A pump's ball bearing is oiled by a conical nut on the shaft, which carries oil upward as it spins at 60,000 rpm. This part brings the oil from two storage felts to the cone. Heights are from the cover under the felts.
- Storage felts: one below and one above, each 5 mm thick with a 14 mm bore. The lower one lies on the cover.
- Cone: 8.5 mm across at 5 mm, widening by 0.29 mm for each mm upward.
- Round room: 31 mm bore.
- Return rods: their lower ends are fixed at 10.5 mm and must dip into the upper felt.
- The touch must be light, as it lasts four years between services.
- A fitter renews it on site from below and may put it in either way up.
- Mineral oil; 1,500 pieces a year.

Oil has to cross from the 14 mm bore of the storage felts to a cone of about 8.6 mm. Felt does this by itself, since it soaks from the felts on both faces and wicks inward.

The cone's surface passes at π × 0.0086 × 1,000 = 27 m/s, so a full ring of felt round it would rub and heat along its whole edge. Instead three tabs, each 2 mm wide, reach in to Ø8.3 mm. They overlap the cone by about 0.17 mm and bend away lightly. Three at equal angles load the shaft evenly.

The felt is 1 mm thick. With two storage felts of 5 mm the stack is 11 mm high, so the return rods dip in by 0.5 mm. The outside is 30.6 mm, which slips into the 31 mm room without folding.

A steel-rule die cuts outline and tabs in one stroke. The piece is flat and the same on both faces, so it works either way up.

The part in FreeCAD (millimetres):

```python
"""Wiper felt. z = 0 is its lower face, which lies 5 mm above the cover."""

import FreeCAD as App
import Part
from FreeCAD import Vector

FELT_ROOM = 31
WIPER_T = 1
FELT_BORE = 14
WIPER_TIPS = 8.3
WIPER_TAB = 2
FELT_D = FELT_ROOM - 0.4


def wiper_hole():
    """Three light tabs touch the cone."""
    hole = Part.makeCylinder(FELT_BORE / 2, WIPER_T)
    tab = Part.makeBox(FELT_BORE, WIPER_TAB, WIPER_T, Vector(WIPER_TIPS / 2, -WIPER_TAB / 2, 0))
    for angle in (0, 120, 240):
        hole = hole.cut(tab.rotated(Vector(0, 0, 0), Vector(0, 0, 1), angle))
    return hole


result = Part.makeCylinder(FELT_D / 2, WIPER_T).cut(wiper_hole())
Part.show(result)
```
